- Lies inside one cheek of a gyro's gimbal. It keeps the flywheel's fixed bearing in its seat and is one side of a belt round the wheel.
- Datum: the spin axis and the cheek's inner face.
- Bearing: 42 mm outside, flush with that face. Its inner ring, 27 mm across, turns with a 26 mm shaft that passes through.
- Cheek: six M5 screws come through from outside, at 33.5 mm to each side and at heights 0 and ±30.
- End plates: their inner faces stand 146 mm each side of the axis. Each is held by two M5 screws at heights ±24, 5 mm in from the cheek's face, reaching 10 mm into this part.
- Flywheel: 285 mm across, its rim 20 mm from the cheek's face, at 3,000 rpm.
- Thrust from the bearing: 0.4 kN.
- One a year.

Between cheek and flywheel there are 20 mm. The band takes half, so 10 mm stays free at the rim.

Its bore decides whether the bearing is held. At 34 mm the band covers the outermost 4 mm of the bearing all round, yet stays 3.5 mm clear of the turning inner ring. The 0.4 kN of thrust is spread over six M5 screws, about 70 N each.

The length is 292 mm, from end plate to end plate, which also keeps the plates 3.5 mm off the rim. A height of 76 mm leaves 5.5 mm of metal outside the outer screws. In each end two M5 threads run 12 mm deep, with 2.5 mm of metal on either side.

I mill it from 6061-T6 plate: light, since it swings with the gimbal, and good for threads. The faces come out flat, as a bearing seat cover needs. The end threads are added on the drill press.

The model, in build123d:

```python
"""Band."""

from functools import cache
from build123d import *

PITCH = {3: 0.5, 4: 0.7, 5: 0.8, 6: 1, 8: 1.25, 10: 1.5}  # ISO 261 coarse threads


def corners(x, y):
    return [(-x, -y), (x, -y), (x, y), (-x, y)]


BAND_L, BAND_H, BAND_T, BAND_HOLE, BAND_END_SCREWS, BAND_THREAD = 292, 76, 10, 34, 24, 12
BAND_SCREWS = [(x, y) for x in (-33.5, 33.5) for y in (-30, 0, 30)]


def facing(point, way, x=None):
    return Location(Plane(point, x_dir=x, z_dir=way))


def rod(d, z0, z1, mode=Mode.ADD):
    with Locations((0, 0, (z0 + z1) / 2)):
        Cylinder(d / 2, abs(z1 - z0), mode=mode)


def bore(d, z0, z1, points=((0, 0),)):
    with Locations(*points):
        rod(d, z0, z1, Mode.SUBTRACT)


def block(x0, x1, y0, y1, z0, z1, mode=Mode.ADD, r=0):
    """A box between two corners; r rounds its upright edges."""
    with BuildSketch(Plane.XY.offset(min(z0, z1))) as plan:
        with Locations(((x0 + x1) / 2, (y0 + y1) / 2)):
            RectangleRounded(abs(x1 - x0), abs(y1 - y0), r) if r else Rectangle(abs(x1 - x0), abs(y1 - y0))
    extrude(plan.sketch, abs(z1 - z0), mode=mode)


def tapped(d, depth, places):
    """Blind threads that go down from the places, drilled 2.5 pitches deeper."""
    core, low = (d - PITCH[d]) / 2, depth + 2.5 * PITCH[d]
    with BuildPart() as hole:
        turned([(0, 0), (d / 2, 0), (d / 2, -depth), (core, -depth), (core, -low), (0, -low - 0.6 * core)])
    with Locations(*places):
        add(hole.part, mode=Mode.SUBTRACT)


def turned(points, mode=Mode.ADD):
    """Revolves (r, z) about Z; a third number chamfers that corner."""
    out = []
    for before, here, after in zip([points[-1], *points], points, [*points[1:], points[0]]):
        corner = Vector(here[:2])
        out += [corner + (Vector(n[:2]) - corner).normalized() * here[2] for n in (before, after)] if len(here) > 2 else [corner]
    revolve(Face(Wire.make_polygon([(p.X, 0, p.Y) for p in out])), Axis.Z, mode=mode)


BAND_END_THREADS = [facing((x, y, BAND_T / 2), (x, 0, 0)) for x, y in corners(BAND_L / 2, BAND_END_SCREWS)]


def band(hole):
    block(-BAND_L / 2, BAND_L / 2, -BAND_H / 2, BAND_H / 2, 0, BAND_T)
    bore(hole, 0, BAND_T)
    bore(5, 0, BAND_T, BAND_SCREWS)
    tapped(5, BAND_THREAD, BAND_END_THREADS)


@cache
def make_band():
    """It shuts the fixed bearing into its cheek. Z is the spin axis and Y is up; the cheek's inner face is at z = BAND_T, and z = 0 faces the flywheel."""
    with BuildPart() as p:
        band(BAND_HOLE)
    return p.part


result = make_band()
```
